Design the carrier for a 1.85 kg battery in a drone's nose. The battery must lift out together with its carrier.

Datum: x forward from the bulkhead behind the bay, y from the centre line, z up from the tops of two support rails.

- Battery: 90 long (x), 132 wide, 74 high, centred at x 78. It sits on two 72 x 46 pads of 2 mm foam, which stick to battery and carrier, and is held by two fore-and-aft straps, 20 x 1.5, at y ±36.
- Rails: 20 wide, centred at y ±60, with pilot holes for 2.9 mm screws at x 28 and 130.
- The firewall is at x 143. To come out, the carrier must rise 40, move back 12 and then go straight up.
- A steering rod moves underneath, up to z -3.
- Load: 6 g in any direction, about 110 N. Petrol may reach the bay.
- Yearly need: 40.

A flat plate is enough: 110 N over the 120 mm between the rails bends it very little. I use 6 mm birch plywood, laser-cut and varnished against petrol.

It measures 116 x 136 mm and runs from x 21 to 137. The 21 mm left behind it gives room for the 12 mm rearward move on the way out.

Four slots, 5 x 22 mm, lie right at the battery's ends, so the straps pull straight down and stop it from sliding fore and aft. Sideways the sticky foam holds it: 110 N on two pads of 72 x 46 mm is only 0.017 MPa. Petrol softens their glue, though, so pads that it has wetted must be changed before the next flight. At y ±36 the straps pass inside the rails with 4 mm to spare, and their 1.5 mm thickness stays above the steering rod.

Four 3.4 mm holes match the rails' pilots. The corners have a 4 mm radius, and the front edge has a notch 40 mm wide and 15 mm deep.

The part in OpenSCAD (millimetres):

```openscad
/*
Nose tray. It carries the payload's pack behind the firewall, and lifts out with it.
The bulkhead from which the brief measures x is at x = 410 here; z = 0 is on the rails' tops.
*/

$fn = 96;

PLY = 6;
CLEAR_3 = 3.4;
STRAP_W = 20;
PAYLOAD_PACK = [90, 132, 74];
PAYLOAD_PACK_X = 488;
PAYLOAD_STRAP_Y = 36;
NOSE_TRAY_X = [431, 547];
NOSE_TRAY_HALF = 68;
RAIL_Y = 60;
BLOCK_W = 46;
SIDES = [-1, 1];

NOSE_TRAY_SCREWS = [
    for (x = [NOSE_TRAY_X[0] + 7, NOSE_TRAY_X[1] - 7], side = SIDES) [x, side * RAIL_Y]
];

module rounded_rectangle(x0, x1, y0, y1, radius) {
    translate([(x0 + x1) / 2, (y0 + y1) / 2])
        offset(r = radius)
            square([abs(x1 - x0) - 2 * radius, abs(y1 - y0) - 2 * radius], center = true);
}

module holes(d, points) {
    for (p = points)
        translate(p)
            circle(d = d);
}

// For a strap that runs fore and aft round a load.
module end_slots(x, y, length) {
    for (way = SIDES)
        rounded_rectangle(x + way * length / 2, x + way * (length / 2 + 5),
                          y - STRAP_W / 2 - 1, y + STRAP_W / 2 + 1, 1);
}

module tray() {
    difference() {
        rounded_rectangle(NOSE_TRAY_X[0], NOSE_TRAY_X[1], -NOSE_TRAY_HALF, NOSE_TRAY_HALF, 4);
        for (side = SIDES)
            end_slots(PAYLOAD_PACK_X, side * PAYLOAD_STRAP_Y, PAYLOAD_PACK[0]);
        rounded_rectangle(NOSE_TRAY_X[1] - 15, NOSE_TRAY_X[1] + 10,
                          -BLOCK_W / 2 + 3, BLOCK_W / 2 - 3, 4);
        holes(CLEAR_3, NOSE_TRAY_SCREWS);
    }
}

linear_extrude(height = PLY)
    tray();
```
